Two whip antennas stand upright at the back of a radio-controlled carrier, and each needs a firm seat off the 2 mm steel rear wall. The antenna has an M12 × 1.5 stud, 12 mm long, on a 1.2 mm seal. Its whip, 8 mm thick and 134 mm long, rises 19 mm behind the seat. From the wall's outer face, the cargo tray reaches 31 mm back, starting 46 mm above the antenna's axis; the whip must pass behind it. Nothing may reach more than 69 mm back, where the tyres end. A thin coaxial lead runs from the stud into the hull and must not rub on a cut edge. Branches may pull at the whip's tip with 30 N, and rain must stay out. The yearly number is 600.

Screwed straight to the wall, the whip would stand 20 mm back and run into the tray. A seat 28 mm out puts its centre at 48 mm, which leaves 13 mm behind the tray and keeps the elbow within the tyres.

The lead has to go inside, so the seat is a turned tube of S355, welded into the wall. It is 32 mm long: 28 outside, 2 in the sheet and 2 beyond it, so the lead leaves over a chamfered tube end and meets no sheet edge.

The bore is 10.5 mm, the tapping size for M12 × 1.5, so one drill serves both lead and thread. The thread is 16 mm deep for the 12 mm stud, with a small countersink. An outer diameter of 18 mm leaves 3 mm of wall round the thread and a flat face for the seal. The 4 N m from the whip's tip gives about 8 MPa in the tube at the wall. The 2 mm sheet round it is the weaker: 4020 / (2π × 9) = 71 N mm per mm of bending at the tube's edge, or about 107 MPa, which is less than half the yield of S235.

CAD program (FreeCAD, mm):

```python
"""Antenna boss. The origin is its middle; the threaded seat faces +z, away from the hull, and the wall's outer face lies at z = -12."""

import FreeCAD as App
import Part
from FreeCAD import Vector

REAR_WALL_T = 2
GLAND_D = 12
STALK_D = 18
STALK_BORE = 10.5
STALK_THREAD = 16
ANTENNA_STAND = 28
ANTENNA_BOSS_L = ANTENNA_STAND + REAR_WALL_T + 2  # it goes through the wall, so that the lead meets no sheet edge


def tube(d, bore, length, edge=0.5):
    """A turned tube about its middle, with all four edges chamfered."""
    base = Vector(0, 0, -length / 2)
    part = Part.makeCylinder(d / 2, length, base).cut(Part.makeCylinder(bore / 2, length, base))
    return part.makeChamfer(edge, [e for e in part.Edges if isinstance(e.Curve, Part.Circle)])


length = ANTENNA_BOSS_L

part = tube(STALK_D, STALK_BORE, length)
seat = Part.makeCylinder(GLAND_D / 2, STALK_THREAD, Vector(0, 0, length / 2 - STALK_THREAD))
countersink = Part.makeCone(GLAND_D / 2, GLAND_D / 2 + 0.5, 0.5, Vector(0, 0, length / 2 - 0.5))

result = part.cut(seat).cut(countersink)
Part.show(result)
```
